- Front half of the housing round a desk fan's mains motor. There is no earth. x and y are from the shaft; depths are forward of the joint with the rear cover.
- Motor plate: ST2.9 screws at (±28.5, ±9), seat 2.5 mm deep.
- Neck: screws at (±21.5, −41), seat 5 mm; and at (±21.5, −54), seat 9 mm. Its 8 mm stem leaves downward.
- Four guard arms of 3.2 mm wire, leaving on the diagonals: screws at (±21.2, ±21.2), seat 2.4 mm; 7.5 N backward on each arm's outer end.
- Rear cover: screws through the lower neck points and (0, 30.5). Its lip, 0.9 mm thick and 1.1 mm inside the housing's outline, stands 1.5 mm forward of the joint.
- Motor nuts, 7 mm across flats, at (±19, 0); studs end at 9 mm.
- A 4 mm shaft passes forward. The impeller's boss, 9.8 mm wide with its clip, starts at 23 mm; hub vanes start at 18 mm, outside 10 mm radius, and draw cooling air forward.
- Fingers must not reach shaft or studs.
- 50,000 a year.

With no earth, the housing itself is the second barrier, so it is PC-ABS of grade V0, which insulates and resists flame. It is injection moulded with 2 mm walls, 79 mm wide, 100 mm high and 15 mm deep.

All bosses rise from the inside of the face along the pull, each to its own seat height. The ways for arms, neck and air are notches open to the joint, so the mould needs no slides. Ribs 1.3 mm thick stiffen the face ahead of the motor. They are hollowed round the nuts, which would otherwise foul them, and stay 1 mm clear of the stud ends.

Twelve slots round the shaft let the warm air out. They are 3.5 mm wide, too narrow for a child's finger, and end at 20 mm radius, behind the hub. A collar with a 13 mm bore stands 11 mm proud of the face and laps the impeller's boss by 3 mm, which closes the way to the shaft.

The model, in FreeCAD:

```python
"""Front shell. z runs forward along the shaft and y up; the joint with the rear cover lies at z = -39."""

import math
import FreeCAD as App
import Part
from FreeCAD import Vector

REACH = 43
WIRE_D = 3.2
DIAGONALS = (45, 135, 225, 315)
FACE_Z, SEAM_Z, WALL = -24, -39, 2
SHIELD_R, SHIELD_Y, SHIELD_LOW, SHIELD_LOW_W, SHIELD_CORNER = 39.5, -2, -62.5, 55, 8
LIP_H, RIB_T, RIB_H = 1.5, 1.3, 9
SCREW_X, SCREW_Y, SCREW_SEAT_Z, SCREW_RECESS = 21.5, -54, -28, 6.5
TOP_SCREW = (0, 30.5)
CASE_SCREWS = [(-SCREW_X, SCREW_Y), (SCREW_X, SCREW_Y), TOP_SCREW]
SCREW_HOLE = 3.3
SCREW_PILOT = 2.3
AIR_X, AIR_W, AIR_H = 14.5, 17, 2  # slots in the bottom wall, open to the seam
OUTLETS, OUTLET_R, OUTLET_L, OUTLET_W = 12, 14.5, 11, 3.5  # for the cooling air, behind the hub
SHAFT_HOLE, COLLAR_D, COLLAR_T, COLLAR_H = 6, 13, 1.3, 11  # the collar laps the impeller's boss and keeps fingers off the shaft
ARM_FLAT_T = 0.4 * WIRE_D
ARM_PLAY, NOTCH_W = 0.2, 4.6  # of the wire in the seam
ARM_Z = SEAM_Z + ARM_PLAY + WIRE_D / 2
ARM_SCREW_R = 30
ARM_SCREWS = [(x * ARM_SCREW_R / math.sqrt(2), y * ARM_SCREW_R / math.sqrt(2)) for x in (-1, 1) for y in (-1, 1)]
STEM_T = 8
CROSS_FRONT = REACH + SCREW_SEAT_Z - WALL
CROSS_REAR = REACH + SEAM_Z
CROSS_T = 5
HORN_L = 13
NECK_SCREWS = [(side * SCREW_X, SCREW_Y + HORN_L) for side in (-1, 1)]
MOTOR_Z = -44
STUD_L = 14
PLATE_T = 1.52
PLATE_X = 28.5
PLATE_Y = 9
PLATE_SCREWS = [(x, y) for x in (-PLATE_X, PLATE_X) for y in (-PLATE_Y, PLATE_Y)]
SPACER_L = 6
NUT_ROOM_R, STUD_GAP = 6.5, 1  # in the shell's ribs

Z_AXIS = Vector(0, 0, 1)


def cones(points, z, low_r, high_r, height):
    """Upright cones that stand on z."""
    return [Part.makeCone(low_r, high_r, height, Vector(x, y, z)) for x, y in points]


def tapered_block(x, y, z, length, width, height, taper):
    """Block centred on x, y that narrows from z on; a negative height points down."""
    inset = abs(height) * math.tan(math.radians(taper))
    a, b = length / 2, width / 2
    block = Part.makeWedge(-a, 0, -b, -b + inset, -a + inset, a, abs(height), b, b - inset, a - inset)
    return block.rotated(Vector(0, 0, 0), Vector(1, 0, 0), math.copysign(90, height)).translated(Vector(x, y, z))


def shield(inset, z=SEAM_Z):
    """The housing's outline, in the seam unless z is given."""
    width, height = SHIELD_R - SHIELD_LOW_W / 2, SHIELD_Y - SHIELD_LOW
    side_r = (width**2 + height**2) / (2 * width)
    side_x = SHIELD_R - side_r
    corner_y = SHIELD_LOW + SHIELD_CORNER
    angle = math.asin((SHIELD_Y - corner_y) / (side_r - SHIELD_CORNER))
    corner_x = side_x + (side_r - SHIELD_CORNER) * math.cos(angle)
    angle = math.degrees(angle)
    arcs = [
        (corner_x, corner_y, SHIELD_CORNER, 270, 360 - angle),
        (side_x, SHIELD_Y, side_r, 360 - angle, 360),
        (0, SHIELD_Y, SHIELD_R, 0, 180),
        (-side_x, SHIELD_Y, side_r, 180, 180 + angle),
        (-corner_x, corner_y, SHIELD_CORNER, 180 + angle, 270),
    ]
    edges = [Part.makeCircle(r - inset, Vector(x, y, z), Z_AXIS, start, end) for x, y, r, start, end in arcs]
    low_y = SHIELD_LOW + inset
    edges.append(Part.makeLine(Vector(-corner_x, low_y, z), Vector(corner_x, low_y, z)))
    return Part.Wire(edges)


def shell_body(inset):
    height = FACE_Z - SEAM_Z - inset
    top_z = SEAM_Z + height
    top = shield(inset + height * math.tan(math.radians(3)), top_z)
    body = Part.makeLoft([shield(inset), top], True, True)
    rim = [edge for edge in body.Edges if all(v.Z > top_z - 0.01 for v in edge.Vertexes)]
    return body.makeFillet(4 - inset, rim)


def seam_notches():
    """Ways through the seam for the guard's arms, the neck and the air."""
    arm = Part.makeBox(22, NOTCH_W, WIRE_D + ARM_PLAY, Vector(ARM_SCREW_R + 15 - 11, -NOTCH_W / 2, SEAM_Z))
    notches = [arm.rotated(Vector(0, 0, 0), Z_AXIS, angle) for angle in DIAGONALS]
    for x in (-AIR_X, AIR_X):
        notches.append(Part.makeBox(AIR_W, 3 * WALL, AIR_H, Vector(x - AIR_W / 2, SHIELD_LOW - 1.5 * WALL, SEAM_Z)))
    notches.append(tapered_block(0, SHIELD_LOW, SEAM_Z, STEM_T + 1.4, 4 * WALL, CROSS_FRONT - CROSS_REAR, 3))
    return notches


inside, horn_seat = FACE_Z - WALL, SEAM_Z + CROSS_T

cavity = shell_body(WALL)
cavity = cavity.cut(cones(CASE_SCREWS, SCREW_SEAT_Z - WALL, 5, 5.1, FACE_Z - SCREW_SEAT_Z + WALL))
for y, height in ((SCREW_Y + 4.5, inside - horn_seat - 0.5), (SCREW_Y + HORN_L + 5, RIB_H)):  # ribs that stiffen the face ahead of the motor
    ribs = [
        tapered_block(x, y - SHIELD_LOW, inside, RIB_T, -2 * SHIELD_LOW, -height, 0.6)
        for x in (-SCREW_X, SCREW_X)
    ]
    cavity = cavity.cut(ribs)
side_ribs = [
    tapered_block(side * (SCREW_X + SHIELD_R) / 2, y, inside, SHIELD_R - SCREW_X, RIB_T, -RIB_H, 0.6)
    for side in (-1, 1)
    for y in (-PLATE_Y, PLATE_Y)
]
cavity = cavity.cut(side_ribs)
nut_room = Part.makeCylinder(  # the ribs are hollowed round the motor's nuts
    NUT_ROOM_R,
    2 * (SCREW_X + RIB_T),
    Vector(SCREW_X + RIB_T, 0, MOTOR_Z + STUD_L + STUD_GAP - NUT_ROOM_R),
    Vector(-1, 0, 0),
)
cavity = cavity.fuse(nut_room).removeSplitter()

shell = shell_body(0).cut(cavity)
shell = shell.cut(Part.Face(shield(WALL / 2)).extrude(Vector(0, 0, LIP_H + 0.2)))  # rebate for the cover's lip
shell = shell.cut(seam_notches())

shell = shell.fuse(cones([TOP_SCREW], SEAM_Z, 3.2, 3.35, SCREW_SEAT_Z - SEAM_Z))
shell = shell.cut(cones(CASE_SCREWS, SCREW_SEAT_Z, SCREW_RECESS / 2 - 0.1, SCREW_RECESS / 2, FACE_Z - SCREW_SEAT_Z))
shell = shell.cut(cones(CASE_SCREWS, SEAM_Z, SCREW_HOLE / 2 + 0.12, SCREW_HOLE / 2, SCREW_SEAT_Z - SEAM_Z))

# bosses for the neck, the guard's arms and the motor plate
for screws, seat in ((NECK_SCREWS, horn_seat), (ARM_SCREWS, ARM_Z + ARM_FLAT_T / 2), (PLATE_SCREWS, MOTOR_Z + SPACER_L + PLATE_T)):
    draft = (inside - seat) / 100
    shell = shell.fuse(cones(screws, seat, 3.1, 3.1 + draft, inside - seat))
    shell = shell.cut(cones(screws, seat, SCREW_PILOT / 2 + 0.03, SCREW_PILOT / 2 + 0.03 - draft, inside - seat + 0.5))

shell = shell.fuse(cones([(0, 0)], FACE_Z, COLLAR_D / 2 + COLLAR_T, COLLAR_D / 2 + COLLAR_T - 0.15, COLLAR_H))
shell = shell.cut(cones([(0, 0)], FACE_Z, COLLAR_D / 2 - 0.15, COLLAR_D / 2, COLLAR_H))

end_r = OUTLET_W / 2
near, far = OUTLET_R - OUTLET_L / 2 + end_r, OUTLET_R + OUTLET_L / 2 - end_r
slot = Part.Wire([
    Part.makeLine(Vector(near, -end_r, FACE_Z), Vector(far, -end_r, FACE_Z)),
    Part.makeCircle(end_r, Vector(far, 0, FACE_Z), Z_AXIS, -90, 90),
    Part.makeLine(Vector(far, end_r, FACE_Z), Vector(near, end_r, FACE_Z)),
    Part.makeCircle(end_r, Vector(near, 0, FACE_Z), Z_AXIS, 90, 270),
])
outlet = Part.Face(slot).extrude(Vector(0, 0, -WALL))
openings = [Part.makeCylinder(SHAFT_HOLE / 2, WALL, Vector(0, 0, inside))]
openings += [outlet.rotated(Vector(0, 0, 0), Z_AXIS, i * 360 / OUTLETS) for i in range(OUTLETS)]
result = shell.cut(openings).removeSplitter()
Part.show(result)
```
